A foil heater warms this part from below, and it warms a removable tube block on top. Origin at the centre of its underside, z up, in mm.

- Block: 78 × 47.5, flat, held by two M3 screws that reach 5 in from above at (-27, 20) and (27, -20).
- Foil: 73 × 42.5, 48 W, with an unheated middle about 34 across.
- Four carrying posts with M3 studs, from below, 5 in, at (±32, ±16.5).
- Thermal cut-out: M3 screws at (±12, -8.5), 4.3 in. Sensor: M3, 4.5 in, at (-4, 6). Both from below.
- Surround: 78.8 × 48.3 inside, narrowed to 78.4 × 47.9 by guide ribs near the corners.
- Liquid spilt on top must not pass through.
- 100 °C in use, 120 °C after a fault; 40 N downward on any corner.
- 3,000 a year.

The foil heats a ring, and the block needs even heat, so the plate has to spread it sideways. I use aluminium 6061-T6 in the block's own outline, 78 × 47.5 mm with 1 mm corners, milled so that both faces are flat.

The threads set the thickness. Nine M3 holes enter from two sides, and none may break through, or a spill would run into the electrics. Each is 7 mm deep, counted to the drill's tip, though the model draws the ends flat. The 118° point of a 2.5 mm drill takes 0.75 mm of that and the lead of a bottoming tap up to 1 mm, so 5.25 mm of full thread is left for a 5 mm screw end. In 8 mm, 7 mm to the tip leaves a floor of 1 mm; with 7 mm of full bore, the point would leave only 0.25 mm.

Holes from opposite sides overlap in depth, so they have to stand apart. The closest pair, a block screw and a post, is 6.1 mm apart between centres, with 3.1 mm of metal between. The two upper holes are countersunk to 4 mm, so that a screw lowered down a deep hole in the block finds its thread.

The model, in OpenSCAD:

```openscad
// Heat plate.

$fn = 96;

BLOCK_W = 78;
BLOCK_D = 47.5;
BLOCK_R = 1;
BLOCK_SCREWS = [[-27, 20], [27, -20]];
M3 = 3;
CUTOUT_PITCH = 24;  // between the screws
PLATE_T = 8;
// all threads of the plate are blind
TAP_HOLE = 7;
TAP_SINK = 4;
POST_X = 32;
POST_Y = 16.5;
CUTOUT_Y = -8.5;
SENSOR = [-4, 6];
POSTS = [for (sx = [-1, 1], sy = [-1, 1]) [sx * POST_X, sy * POST_Y]];
CUTOUT_SCREWS = [for (s = [-1, 1]) [s * CUTOUT_PITCH / 2, CUTOUT_Y]];
eps = 0.01;

// Blind hole down from z = 0, with a 90 degree countersink
module countersunk_hole() {
    translate([0, 0, -TAP_HOLE])
        cylinder(d = M3, h = TAP_HOLE + eps);
    translate([0, 0, -TAP_SINK / 2])
        cylinder(r1 = 0, r2 = TAP_SINK / 2 + eps, h = TAP_SINK / 2 + eps);
}

module plate() {
    difference() {
        linear_extrude(PLATE_T)
            offset(r = BLOCK_R)
                square([BLOCK_W - 2 * BLOCK_R, BLOCK_D - 2 * BLOCK_R], center = true);

        for (p = BLOCK_SCREWS)
            translate([p[0], p[1], PLATE_T])
                countersunk_hole();

        for (p = concat(POSTS, CUTOUT_SCREWS, [SENSOR]))
            translate([p[0], p[1], -eps])
                cylinder(d = M3, h = TAP_HOLE + eps);
    }
}

plate();
```
